A red 3 mm LED shines out through a slot in the tail of a small quadcopter; this part holds the LED and fills the slot. Measured from the middle of the slot's floor, carried out to the outer face, the slot is 11.1 mm wide and 3.15 mm high, and the LED's axis lies 2.7 mm above the floor. The wall is 1.2 mm thick. Behind it two ribs, 4 to 5.1 mm either side of the middle and 2.8 mm high, stand 2.9 mm in from the outer face; near the slot's ends they leave 1.4 mm to the curved wall. The floor is a plate that stops about 1.7 mm short of the outer face, so in the wall itself the slot is open below, to the battery's opening. The floor runs on inward, with 5.4 mm of headroom at the middle. The LED is 5.2 mm long with a 3.8 mm flange, 1 mm thick, at its back. The shell comes down over the part last, and 200,000 are needed a year.

The part must pass light, carry the LED and stay in place once the shell closes, so I mould it in clear polycarbonate and let the neighbours trap it. A flange 13.6 x 4.15 x 1.3 mm sits in the 1.4 mm between ribs and wall. It is wider than the slot by 1.25 mm at each end and about 1 mm taller, so it can't push out.

In front of it an 11 x 2.95 mm block fills the slot down to the floor's level and ends about 0.1 mm inside the outer face. Its front 1.5 mm overhangs the floor's edge, and the gap under it stays open to the battery's opening. Behind it a round socket with a wall of about 1 mm holds the LED. The bore is 3.06 mm wide and 4.4 mm deep, and the LED's flange stops on its rim, which leaves 2.5 mm of clear plastic in front. A drop of adhesive keeps the LED in. The mould parts at the flange, so the bore and the block both draw straight.

The model, in CadQuery:

```python
"""Tail lens, in the aircraft's coordinates: +y points out of the tail and z up. The middle of the slot's floor, carried out to the outer face, is at (0, 63.35, 17.4)."""

import cadquery as cq

RIB_DRAFT = 0.6
TAIL_Y = 63.5
LAMP_BORE = 3.06
BAY_TOP = 16.3
ROOF_T = 1.1
TAIL_LAMP_W, TAIL_LAMP_TOP, TAIL_LAMP_Z, TAIL_LAMP_Y, TAIL_FLANGE_Y = 11, 20.5, 20.1, 56.3, 60.4


def make_tail_lens():
    flange = (
        cq.Workplane("XZ", origin=(0, TAIL_FLANGE_Y, (BAY_TOP + ROOF_T + 0.05 + 21.6) / 2))
        .rect(TAIL_LAMP_W + 2.6, 21.6 - BAY_TOP - ROOF_T - 0.05)
        .extrude(-1.3)
        .edges("|Y")
        .fillet(0.5)
    )
    window = (
        cq.Workplane("XZ", origin=(0, TAIL_FLANGE_Y + 1, (BAY_TOP + ROOF_T + 0.15 + TAIL_LAMP_TOP) / 2))
        .rect(TAIL_LAMP_W, TAIL_LAMP_TOP - BAY_TOP - ROOF_T - 0.15)
        .extrude(-(TAIL_Y - 0.3 - TAIL_FLANGE_Y - 1))
        .edges("|Y")
        .fillet(0.4)
    )
    boss = (
        cq.Workplane("XZ", origin=(0, TAIL_FLANGE_Y + 1.2, TAIL_LAMP_Z))
        .circle(5.24 / 2)
        .extrude(TAIL_FLANGE_Y + 1.2 - TAIL_LAMP_Y, taper=RIB_DRAFT)
    )
    bore = (
        cq.Workplane("XZ", origin=(0, TAIL_LAMP_Y, TAIL_LAMP_Z))
        .circle(LAMP_BORE / 2)
        .extrude(-4.4)
    )
    return flange.union(window).union(boss).cut(bore)


result = make_tail_lens()
```
